Design the upper of two stacked pistons in an air-opened, spring-closed valve. Its underside when shut is zero, and it rises 0.55 mm.

- It seals in a 30 mm bore.
- The lower piston's 7.9 mm rod pushes up from below, with its end at 1.5 mm. The two must stay in line.
- A spring presses down at 4.2 mm with 300 to 324 N. It is 22 mm outside and 15.6 mm inside.
- A fixed boss above starts at 6.55 mm. Its 8 mm bore, plain from 7.15 to 11.95 mm, must be sealed too.
- A hollow stop screw, 5 mm across with a 2.45 mm bore, has its face at 11.35 mm. A chamfer leaves that face 4.4 mm across.
- Air at 3.5 to 6.2 bar comes down through that screw and must go on into the rod's 2.5 mm hole.
- Up to 120 °C at work, and baked at 200 °C, held open by air; ten million strokes; 5,000 a year.

The air comes from above and is needed below, so the piston is also a pipe: a 2.5 mm hole runs right through it. I turn it from 6061-T6 and hard anodise it against wear.

A 7.9 mm stem runs in the boss and does the guiding. The head is 29.7 mm across, 0.15 mm clear of its bore all round, and touches only through its O-ring. Both grooves are 2 mm wide, with their floors 1.25 mm from the bores, for 1.5 mm cord, so one cord size serves.

Underneath, a socket 8.1 mm wide and 1.5 mm deep sits on the rod's end and keeps the two pistons in line. On top, a 15 mm hub centres the spring. It ends at 5.4 mm and still clears the boss by 0.6 mm at full lift.

The stem ends at 10.8 mm, which leaves the 0.55 mm of stroke to the screw. At 6.2 bar it meets the screw with 520 N on 10.3 mm², 50 MPa.

The model, in CadQuery:

```python
"""Upper piston."""

import cadquery as cq

BREAK = 0.3
GLAND_DEEP = 1.25
GROOVE_W = 2
LAND = 1.1
SEAL_H = GROOVE_W + 2 * LAND
COATED_PLAY = 0.1  # hard anodising takes half of it
RIM_PLAY = 0.3  # the stems guide the pistons, so that only their O-rings touch the large bores
UPPER_BORE = 30
STEM_BORE = 8
AIR_BORE = 2.5
UPPER_STEM_L = 10.8
SPRING_HUB_D = 15
SPRING_HUB_H = 1.2
ROD_SOCKET_D, ROD_IN = 8.1, 1.5  # the lower piston's rod centres the upper piston
STEM_D = STEM_BORE - COATED_PLAY
UPPER_SEAL = UPPER_STEM_L - SEAL_H / 2


def seal_groove(bore_d, z):
    return (
        cq.Workplane("XY", origin=(0, 0, z - GROOVE_W / 2))
        .circle(bore_d / 2)
        .circle(bore_d / 2 - GLAND_DEEP)
        .extrude(GROOVE_W)
    )


d, hub_top = UPPER_BORE - RIM_PLAY, SEAL_H + SPRING_HUB_H
piston = (
    cq.Workplane("XY")
    .circle(d / 2)
    .extrude(SEAL_H)
    .edges("%CIRCLE")
    .chamfer(BREAK)
    .faces(">Z")
    .workplane()
    .circle(SPRING_HUB_D / 2)
    .extrude(SPRING_HUB_H)
    .faces(">Z")
    .edges()
    .chamfer(BREAK)
    .faces(">Z")
    .workplane()
    .circle(STEM_D / 2)
    .extrude(UPPER_STEM_L - hub_top)
    .faces(">Z")
    .edges()
    .chamfer(BREAK)
    .cut(seal_groove(UPPER_BORE, SEAL_H / 2))
    .cut(seal_groove(STEM_BORE, UPPER_SEAL))
    .faces("<Z")
    .workplane()
    .cboreHole(AIR_BORE, ROD_SOCKET_D, ROD_IN)
)

result = piston
```
